Design the bracket for a small stepper motor that drives a toothed belt inside a camera head.

The motor is a NEMA 17: 42 mm square, pilot 22 mm in diameter and 2 mm high, four M3 threads on a 31 mm square.

Measured from the motor's axis and front face:
- The casting offers a flat pad 21 mm to one side of the axis, with two M4 threads 18.5 mm in front of the face, at ±15 mm along the belt's direction.
- The belt runs 10.5 mm in front of the face, parallel to the pad, and pulls with up to 66 N.
- The pulley is 16 mm in diameter and reaches 22 mm forward.

The belt is endless and has no tensioner, so the motor must shift by half a millimetre either way. Screws are reached from the shaft side. We use 120 a year.

Two faces at right angles, one for the motor and one for the pad: that is a length of standard angle. Extruded 6061, 40 x 25 x 2.5, is sawn 42 mm long, as wide as the motor, and drilled in a jig. It needs no bending, and its corner is square as supplied.

The foot points forward, under the pulley, so its screws can be reached from the shaft side. Its inner face lies 18.5 mm from the axis; a 4 mm screw head still leaves more than 6 mm to the pulley.

The upright has a 22.5 hole for the pilot and four 3.4 holes. At 2.5 mm it is thicker than the pilot is high, so nothing stands out toward the pulley.

The foot's holes are 5 mm for M4 screws. That gives the half millimetre each way for tensioning the belt, with no slots to mill. Once tight, the friction of two screws holds far more than 66 N.

CAD program (OpenSCAD, mm):

```openscad
// Motor angle.

$fn = 96;
eps = 0.01;

YOKE_HALF = 21;
STEPPER_SCREWS = corners(15.5, 15.5);  // NEMA 17
ANGLE_T = 2.5;
ANGLE_LEG = 40;
ANGLE_FOOT = 25;
ANGLE_SCREWS = [[-15, -18.5], [15, -18.5]];

function corners(x, y) = [[-x, -y], [x, -y], [x, y], [-x, y]];

// Cuts a pattern of holes down from z = 0.
module drill(spots, d, depth) {
    for (spot = spots)
        translate([spot[0], spot[1], -depth - eps])
            cylinder(d = d, h = depth + 2 * eps);
}

module angle() {
    a = YOKE_HALF;
    t = ANGLE_T;
    difference() {
        rotate([90, 0, 90])
            linear_extrude(2 * a, center = true)
                polygon([
                    [-a, 0], [ANGLE_LEG - a, 0], [ANGLE_LEG - a, t],
                    [t - a, t], [t - a, ANGLE_FOOT], [-a, ANGLE_FOOT]
                ]);

        translate([0, 0, t]) {
            drill([[0, 0]], 22.5, t);
            drill(STEPPER_SCREWS, 3.4, t);
        }
        translate([0, t - a, 0])
            rotate([-90, 0, 0])
                drill(ANGLE_SCREWS, 5, t);
    }
}

angle();
```
